Design the plate that closes the top of a warehouse robot's frame and carries its mast and goods; 800 are needed a year. With x from the centre line and y forward from a point 8 mm behind the drive axle, it rests on two side frames with M5 threads at x ±110, y -195, -60, 160 and 243, their webs 186 mm apart. The mast, 146 x 50 mm, stands centred at y 265 on M6 threads at x ±34, y 257 and 276, and can bring 105 N m about the x axis; two 16 mm posts with M6 threads at x ±44, y -112 press down with 135 N each. Plastic covers and two side lamps fasten to it all round, inside an oval space about 440 x 550 mm, two aerials stand on it with M6 studs at x ±150, y 140, cables must pass up through it to the mast, and the room is dry.

The mast's moment decides the thickness. The frames' foremost screws, at y 243, lie level with the mast's tail face, so nearly all of it must run back through the plate behind the mast as bending. Over the mast's own 146 mm of 5 mm plate that is 6 x 105,000 / (146 x 25) = 173 MPa. 6061-T6 yields at 240 MPa, so the plate holds with a factor of 1.4, and should not be made thinner. The posts stand only 49 mm from the webs and add little.

The plate is flat, so it is laser-cut, and its threads are drilled and tapped in a jig; there is nothing to fold. Its outline reaches ±211 mm over the wheels to give the covers their screws, and draws in at nose and tail to follow the oval.

Screws to frame, mast and posts, and the aerials' studs, pass through clearance holes. The cover bands and side lamps screw into M4 threads in the plate itself, which saves nuts. Four large windows take out metal away from the supports, and two 30 mm holes take grommets for the cables.

The model, in CadQuery:

```python
"""Deck."""

import cadquery as cq

SIDES = (-1, 1)
CLEAR = {3: 3.4, 4: 4.5, 5: 5.5, 6: 6.6}  # clearance holes, ISO 273 medium
SHELL_SCREWS = [(s * x, y) for s in SIDES for x, y in ((197, -104), (194, 146))]
REAR_BAND_SCREWS = [(s * 70, -224) for s in SIDES]
FRONT_BAND_SCREWS = [(s * 100, 262) for s in SIDES]
MARKER_Y = 22
MARKER_PITCH = 60
MARKER_SCREW_X = 200
DECK_T = 5
DECK_OUTLINE = [(84, -233, 8), (124, -200, 8), (124, -150, 20), (205, -114, 6), (211, -60, 20), (211, 100, 20), (202, 156, 6), (124, 200, 20), (124, 271, 10), (85, 271, 3), (76, 291, 4)]
DECK_WINDOWS = [(-60, 60, 40, 130), (134, 184, -60, 110), (-184, -134, -60, 110), (-50, 50, -200, -150)]
DECK_WAYS = [(0, 180), (20, -70)]
GROMMET = (30, 24)
FRAME_SCREWS = [(110, y) for y in (-195, -60, 160, 243)]
AERIALS = [(s * 150, 140) for s in SIDES]
MAST_PORTS = [(s * 34, y) for s in SIDES for y in (257, 276)]
PEDESTAL_POSTS = [(s * 44, -112) for s in SIDES]


def both_sides(half):
    """The corners of a symmetric outline, from those of its right half."""
    return [*half, *[(-c[0], *c[1:]) for c in reversed(half) if c[0]]]


def mirrored(places):
    return [(s * x, y) for s in SIDES for x, y in places]


MARKER_SCREWS = mirrored([(MARKER_SCREW_X, MARKER_Y + s * MARKER_PITCH / 2) for s in SIDES])

deck = (
    cq.Workplane("XY")
    .polyline([(x, y) for x, y, _ in both_sides(DECK_OUTLINE)])
    .close()
    .extrude(DECK_T)
)
for x, y, radius in DECK_OUTLINE:
    deck = (
        deck.edges("|Z")
        .filter(lambda e: abs(abs(e.Center().x) - x) < 0.1 and abs(e.Center().y - y) < 0.1)
        .fillet(radius)
    )

for u0, u1, v0, v1 in DECK_WINDOWS:
    window = (
        cq.Workplane("XY")
        .center((u0 + u1) / 2, (v0 + v1) / 2)
        .rect(u1 - u0, v1 - v0)
        .extrude(DECK_T)
        .edges("|Z")
        .fillet(10)
    )
    deck = deck.cut(window)

deck = (
    deck.faces(">Z")
    .workplane(origin=(0, 0, 0))
    .pushPoints(DECK_WAYS)
    .hole(GROMMET[0])
    .pushPoints(mirrored(FRAME_SCREWS))
    .hole(CLEAR[5])
    .pushPoints(MAST_PORTS + PEDESTAL_POSTS)
    .hole(CLEAR[6])
    .pushPoints(SHELL_SCREWS)
    .hole(CLEAR[4])
    .pushPoints(AERIALS)
    .hole(CLEAR[6])
    .pushPoints(REAR_BAND_SCREWS + FRONT_BAND_SCREWS + MARKER_SCREWS)
    .hole(4)
)

result = deck
```
